- One of a pair of moving contacts that earth a 10 kV pole. The pair swings through 90° and closes on both sides of a fixed copper tongue.
- Radii are from the axis of the 25.4 mm shaft, which has a weld bead round it.
- Root: bolted to the face of a steel arm 6.35 mm thick and 31.75 mm wide. The arm ends at radius 86 mm; M8 bolts at 40 and 70 mm.
- Tongue: 6.35 mm thick, from radius 200 to 240 mm.
- An M6 bolt at radius 180 mm carries a 77 N spring, which presses the pair together. Off the tongue, the blades must close onto a 5.6 mm spacer on that bolt.
- Fault current: 12.5 kA through the pair.
- Six to a switch; 720 a year. Ventilated cabinet, no rain.

The blade has to carry a fault and also bend like a spring. Copper does the first, and the thickness settles the second.

To close onto the spacer, each blade bends (6.35 − 5.6) / 2 = 0.375 mm at the spring, 94 mm beyond the arm. At 4.76 mm thick that takes 3 × 117,000 × 285 × 0.375 / 94³ = 45 N, which the 77 N spring can give. A 6.35 mm blade would need 107 N and stay open.

The width matches the arm. At the 9 mm bolt holes the pair has 217 mm² of copper, so a fault gives 58 A/mm² and heats it by about 18 K a second.

The blade runs from radius 26, clear of the shaft's weld, to 238, so it covers 38 mm of the tongue's 40. It is laser cut with its three holes and tumbled to take off the burrs. Silver plating keeps the sliding contact's resistance low.

The part in FreeCAD (millimetres):

```python
"""Earth blade."""

import FreeCAD as App
import Part
from FreeCAD import Vector

PLATE_5 = 4.76
CLEAR = {4: 4.5, 5: 5.5, 6: 6.6, 8: 9, 10: 11, 12: 13.5, 16: 17.5, 20: 21}  # clearance holes
TONGUE = (40, 55)
BLADE_W = 31.75
CONTACT_SPRING_BACK = 40
EARTH_REACH = 220
EARTH_BOLTS = (40, 70)


def flat_bar(w, thick, low, high, *holes):
    """A bar along Y from low to high."""
    bar = Part.makeBox(w, high - low, thick, Vector(-w / 2, low, 0))
    return bar.cut([hole for row in holes for hole in row])


def along_bar(d, *stations):
    return [Part.makeCylinder(d / 2, PLATE_5 + 2, Vector(0, y, -1)) for y in stations]


result = flat_bar(
    BLADE_W,
    PLATE_5,
    EARTH_BOLTS[0] - 14,
    EARTH_REACH + TONGUE[0] / 2 - 2,
    along_bar(CLEAR[8], *EARTH_BOLTS),
    along_bar(CLEAR[6], EARTH_REACH - CONTACT_SPRING_BACK),
)
Part.show(result)
```
